Inside an outdoor loudhailer, this part clamps the plastic floor of the horn against the driver's side and carries the throat tube. Everything is centred on the horn's axis. The driver's four M6 screws lie on an 80 mm circle and pull the part onto 12 mm spacers. Between it and the floor lies foam, 60 mm inside and 150 mm outside, which pushes back with about 50 kPa and must stay evenly squeezed by 1 mm.

The throat tube has a 32 mm spigot that passes through, and takes three 3.5 mm tapping screws from the floor's side. Their heads, 6.6 mm across, must stay within the floor's 60 mm hole. The part can be seen from the mouth, and rain reaches it. Forty a year.

Even pressure on the foam is the main task, so stiffness sets the thickness. The disc is 150 mm across, to cover the foam, and overhangs the screw circle by 35 mm. As a cantilever under 50 kPa, 3 mm of aluminium bends by about 0.06 mm beside a screw. Midway between two screws the rim stands 47 mm from the line through them, and bends by about 0.19 mm: there the foam keeps 0.8 mm of its squeeze, which still seals. A plate of 1.5 mm would bend eight times as far under a steady 50 kPa. The foam pushes less as the plate gives way, so the rim would settle at about 0.75 mm there, and the quarter of the squeeze that is left is too little to seal.

It is laser-cut from 5052 sheet, flat and without bends, and anodised black because it shows in the mouth.

The centre hole is 32.6 mm and guides the throat's spigot. Four 6.6 mm holes take the driver's screws. Three 4 mm holes for the throat lie on a 44 mm circle, so the screw heads reach out to a radius of 25.3 mm, inside the floor hole's 30.

CAD program (FreeCAD, mm):

```python
"""Throat plate. The driver's screws draw it down on metal spacers; the floor is clamped under its gasket, and is free to grow in the heat."""

import math
import FreeCAD as App
import Part
from FreeCAD import Vector

PLATE_T = 3
DRIVER_PLATE_D = 150
DRIVER_PCD = 80
THROAT_SPIGOT = 32
THROAT_PCD = 44
CLEAR = {3: 3.4, 4: 4.5, 5: 5.5, 6: 6.6, 8: 9, 10: 11, 12: 13.5}


def ring(pcd, count, start=0):
    """Points evenly round a pitch circle."""
    return [(pcd / 2 * math.cos(a), pcd / 2 * math.sin(a)) for a in (math.radians(start + 360 * k / count) for k in range(count))]


def holes(piece, points, d):
    """Plain holes through the piece."""
    box = piece.BoundBox
    return piece.cut([Part.makeCylinder(d / 2, box.ZLength + 2, Vector(x, y, box.ZMin - 1)) for x, y in points])


def driver_disc(bore, t, hole):
    disc = Part.makeCylinder(DRIVER_PLATE_D / 2, t)
    disc = holes(disc, [(0, 0)], bore)
    return holes(disc, ring(DRIVER_PCD, 4, 45), hole)


plate = driver_disc(THROAT_SPIGOT + 0.6, PLATE_T, CLEAR[6])
plate = holes(plate, ring(THROAT_PCD, 3, 90), 4)

result = plate
Part.show(result)
```
